- Covers and joins one corner of a small wire cage, where two rails meet a round post.
- Datum: the post's centre. The post is 4.5 mm in diameter and runs past the joint.
- Two rails leave at 90 degrees. Each starts 2.25 mm from the datum, is 6.8 mm high and has its outer face 2.25 mm out, level with the post.
- A groove some 3 mm wide runs along the middle of each rail's face, with a flat of about 1.3 mm above and below it.
- Nothing limits the room to the sides of the corner. At the cage's four lower corners a flat floor lies 0.6 mm below the rails and runs out under the joint.
- Load: 2.5 N downward from a rail into the corner when the cage hangs.
- It is used indoors, in full view. Hands will touch it.
- Quantity: 8,000 a year.

The rails only butt against a round post, which gives solder almost nothing to hold. An angle laid over the outside bridges all three and hides the raw rail ends.

I cut it from 0.3 mm DC01 and fold it once, then tumble it for the sake of fingers and tin it for soldering. Each leg measures 6.5 mm over the corner, so it reaches 1.7 mm past the start of the rail. On the two flats that gives about 2 x 1.3 x 1.7 = 4.4 mm² of solder. The 2.5 N makes 0.6 MPa there, very little even for soft solder.

The height is 7.6 mm, which stands 0.4 mm past the rail above and below and covers small errors in its level. At the lower corners that leaves 0.2 mm over the floor, so the cap can't be made much taller. The inside radius of 1 mm is smaller than the post's 2.25 mm, so both legs lie flat against the post and rails.

The model, in CadQuery:

```python
"""Corner cap."""

import cadquery as cq

TIN = 0.3  # tinplate is DC01 that is tinned after cutting
POST_D = 4.5
CAP_H, CAP_LEG, CAP_R = 7.6, 6.5, 1

outer = POST_D / 2 + TIN
inner = POST_D / 2
end = outer - CAP_LEG
bend = inner - CAP_R

cap = (
    cq.Workplane("XY")
    .moveTo(outer, end)
    .lineTo(outer, bend)
    .tangentArcPoint((bend, outer), relative=False)
    .lineTo(end, outer)
    .lineTo(end, inner)
    .lineTo(bend, inner)
    .tangentArcPoint((inner, bend), relative=False)
    .lineTo(inner, end)
    .close()
    .extrude(CAP_H / 2, both=True)
)

result = cap
```
